The core of a small servo: motor and sensor hang under it, gears run on top, a cover closes each side. Millimetres from the middle of its lower seam, z up, y toward the output.

Covers: 20×40.6 outline, R1.5; seams z=0 and z=12; eight-sided mouths 18.4×39, corners cut 5.9; 0.6 seal cords; M2 screws on 15×35.6.
Output bearing: Ø13×3.5, y=11.5, from z=9.9, 275 N.
Gear bushes: Ø3.02, flanges on (y,z) = (−13.3,10.9), (−6.1,14.6), (1.7,11.9).
Wheels: Ø9.9 at y=−13.3 from z=11.2; Ø12.3 at y=−6.1 from z=12.4, hollow Ø6.8 up to z=14.9.
Motor: Ø16, y=−7.3, top z=9.8, nose Ø3.98, Ø3.2 pinion to z=12.3, M1.6 screws at x=±5.
Sensor: 11 square with R2.5 corners, y=11.5, top z=7.2, nose Ø4.98, M1.6 screws at ±(3.6,3.6).
Lead's rubber: 5.8 wide, up to z=3.6, through the +y wall.
IP54, 4 W of heat, 3,000 a year.

The gear centres and the heat decide this part. I mill it from 6061-T6 and anodise it. All bush and bearing seats are cut from above in one set-up, so their spacing doesn't depend on re-clamping.

The deck is 2.1 mm thick over the motor. A Ø10.2 recess, 1 mm deep, sinks the small wheel. The middle bush gets a Ø6.2 raised seat, which fits inside the hollow wheel with 0.3 mm all round. The motor's Ø4 pilot bore runs on upward as the pinion's chamber and opens into the recess, where pinion and wheel mesh.

The bearing bore is 12.99 mm for a light press. Its shoulder is relieved to Ø11, so only the outer ring touches.

Lips 1.5 mm high enter both covers with 0.02 mm of clearance a side. Their grooves leave 0.48 mm for the 0.6 mm cord, a 20% squeeze. The lead's notch is 5.4 mm wide, which squeezes the rubber by 0.2 mm a side.

The part in CadQuery (millimetres):

```python
"""Middle case. The gear deck above, the rooms of motor and sensor below. Its origin lies in the lower seam."""

import math
import cadquery as cq

WIDTH = 20
LENGTH = 40.6
CORNER = 1.5
LOW_SEAM = 5.8
TOP_SEAM = 17.8
OUTPUT_Y = 11.5
SCREW_X = 15
SCREW_Y = 35.6
SCREW_HOLE = 2.2
WALL = 0.8
SPIGOT_CUT = 5.9
SPIGOT_R = 3
LEAD_IN = 0.2
LIP_H, LIP_PLAY, LIP_INSIDE = 1.5, 0.02, 1.05  # the upper lip lines up the seats of cover and deck
GLAND = 0.48
GROOVE_W = 0.8
GROOVE_FOOT = 0.2
BAY_TOP = 13
DECK_UNDER = 15.6
DECK = 17.7
DECK_END = 4.2
RECESS_D, RECESS, COUNTERBORE_D = 10.2, 1, 3.6  # sink the first wheel and the motor's screws under the second wheel
SEAT_D, SEAT_TOP, CHAMBER_TOP = 6.2, 20.4, 18.4  # the second gear's seat bridges the motor pinion


def centres(module, pinion, wheel):
    return module * (pinion + wheel) / 2


# teeth
MOTOR_PINION, FIRST_WHEEL = 8, 32
FIRST_PINION, SECOND_WHEEL = 8, 40
SECOND_PINION, THIRD_WHEEL = 11, 41
THIRD_PINION, OUTPUT_WHEEL = 11, 38
THIRD_Y = OUTPUT_Y - centres(0.4, THIRD_PINION, OUTPUT_WHEEL)
SECOND_Y = THIRD_Y - centres(0.3, SECOND_PINION, THIRD_WHEEL)
FIRST_Y = SECOND_Y - centres(0.3, FIRST_PINION, SECOND_WHEEL)
MOTOR_Y = FIRST_Y + centres(0.3, MOTOR_PINION, FIRST_WHEEL)
FIRST_FACE = 1
SECOND_FACE = 1.1
WHEEL_GAP = 0.2
BREAK = 0.15
BUSH_SEAT = 3
BUSH_FLANGE = 0.3
BUSH_DRILLED = 2.7
FIRST_Z = DECK - RECESS + BUSH_FLANGE
SECOND_Z = FIRST_Z + FIRST_FACE + WHEEL_GAP
OUTPUT_Z = SECOND_Z + SECOND_FACE + WHEEL_GAP
BEARING_D = 13
BEARING_W = 3.5
BEARING_SEAT = BEARING_D - 0.01
RING_RELIEF_D, RING_RELIEF = 11, 0.1  # each seat's shoulder touches the outer ring only
LOWER_COLLAR = 0.3
LOWER_Z = OUTPUT_Z - LOWER_COLLAR - BEARING_W
MOTOR_ROOM = 16.2
MOTOR_NOSE_D = 4
MOTOR_SCREWS = 10
SMALL_SCREW_D = 1.6
SMALL_SCREW_HOLE = 1.8
POT_NOSE_D = 5
POT_SCREW_AT = 3.6
POT_SCREWS = [(way * POT_SCREW_AT, way * POT_SCREW_AT) for way in (1, -1)]
NOTCH_W = 5.4
NOTCH_TOP = 9.2


def level(z, y=0):
    return cq.Workplane("XY", origin=(0, y, z - LOW_SEAM))


def spigot(z, height, inset=0, radius=None):
    """The eight-sided mouth of both covers, or a line that far inside it."""
    cut = SPIGOT_CUT - inset * (2 - math.sqrt(2))
    return (
        level(z)
        .rect(WIDTH - 2 * WALL - 2 * inset, LENGTH - 2 * WALL - 2 * inset)
        .extrude(height)
        .edges("|Z").chamfer(cut)
        .edges("|Z").fillet(radius or SPIGOT_R - inset)
    )


def bay(z, height):
    return spigot(z, height, LIP_INSIDE, SPIGOT_R)


def groove(z):
    return spigot(z, GROOVE_W).cut(spigot(z, GROOVE_W, GLAND))


def deck_room(z, height):
    """The deck ends at the block of the lower bearing."""
    block = level(z, DECK_END).box(WIDTH, LENGTH, height, centered=(True, False, False))
    return bay(z, height).cut(block).edges("|Z and >Y").fillet(SPIGOT_R)


def cylinder(d, height, z, y):
    return level(z, y).circle(d / 2).extrude(height)


def round_edges(part, d, z):
    return [e for e in part.edges("%CIRCLE").vals() if abs(2 * e.radius() - d) < 1e-4 and abs(e.Center().z - z) < 1e-4]


case = (
    spigot(LOW_SEAM - LIP_H, TOP_SEAM - LOW_SEAM + 2 * LIP_H, LIP_PLAY)
    .faces("<Z or >Z").edges().chamfer(LEAD_IN)
    .cut(groove(TOP_SEAM + GROOVE_FOOT))
    .cut(groove(LOW_SEAM - GROOVE_FOOT - GROOVE_W))
)
outside = level(LOW_SEAM).rect(WIDTH, LENGTH).extrude(TOP_SEAM - LOW_SEAM).edges("|Z").fillet(CORNER)
case = case.union(outside)

# deck, with the raised seat of the second gear, the first wheel's recess and the bush seats
case = (
    case.cut(deck_room(DECK, 2 * LIP_H))
    .union(cylinder(SEAT_D, SEAT_TOP - DECK, DECK, SECOND_Y))
    .cut(cylinder(RECESS_D, SEAT_TOP, DECK - RECESS, FIRST_Y))
)
for z, y in ((DECK - RECESS, FIRST_Y), (SEAT_TOP, SECOND_Y), (DECK, THIRD_Y)):
    case = case.copyWorkplane(level(z)).pushPoints([(0, y)]).cskHole(BUSH_SEAT, BUSH_SEAT + 2 * BREAK, 90, BUSH_DRILLED)

# seat of the lower bearing, and under it the sensor's pilot and screws
case = (
    case.cut(cylinder(BEARING_SEAT, 2 * BEARING_W, LOWER_Z, OUTPUT_Y))
    .copyWorkplane(level(LOWER_Z, OUTPUT_Y))
    .pushPoints([(0, 0)])
    .cboreHole(POT_NOSE_D, RING_RELIEF_D, RING_RELIEF)
    .copyWorkplane(level(LOWER_Z, OUTPUT_Y))
    .pushPoints(POT_SCREWS)
    .hole(SMALL_SCREW_D)
)
case = case.newObject(round_edges(case, BEARING_SEAT, TOP_SEAM + LIP_H - LOW_SEAM)).chamfer(LEAD_IN)

# bay, and the notch of the strain relief
case = case.cut(bay(0, BAY_TOP)).cut(
    level(0, LENGTH / 2).box(NOTCH_W, 6, NOTCH_TOP, centered=(True, True, False))
)

# motor room; one bore is the motor's pilot and the pinion's chamber
case = (
    case.cut(cylinder(MOTOR_ROOM, DECK_UNDER - BAY_TOP, BAY_TOP, MOTOR_Y))
    .cut(cylinder(MOTOR_NOSE_D, CHAMBER_TOP - BAY_TOP, BAY_TOP, MOTOR_Y))
    .copyWorkplane(level(DECK, MOTOR_Y))
    .pushPoints([(-MOTOR_SCREWS / 2, 0), (MOTOR_SCREWS / 2, 0)])
    .cboreHole(SMALL_SCREW_HOLE, COUNTERBORE_D, RECESS)
)
case = case.newObject(
    round_edges(case, MOTOR_NOSE_D, DECK_UNDER - LOW_SEAM) + round_edges(case, POT_NOSE_D, BAY_TOP - LOW_SEAM)
).chamfer(LEAD_IN)
case = case.copyWorkplane(level(TOP_SEAM)).rarray(SCREW_X, SCREW_Y, 2, 2).hole(SCREW_HOLE)

result = case
```
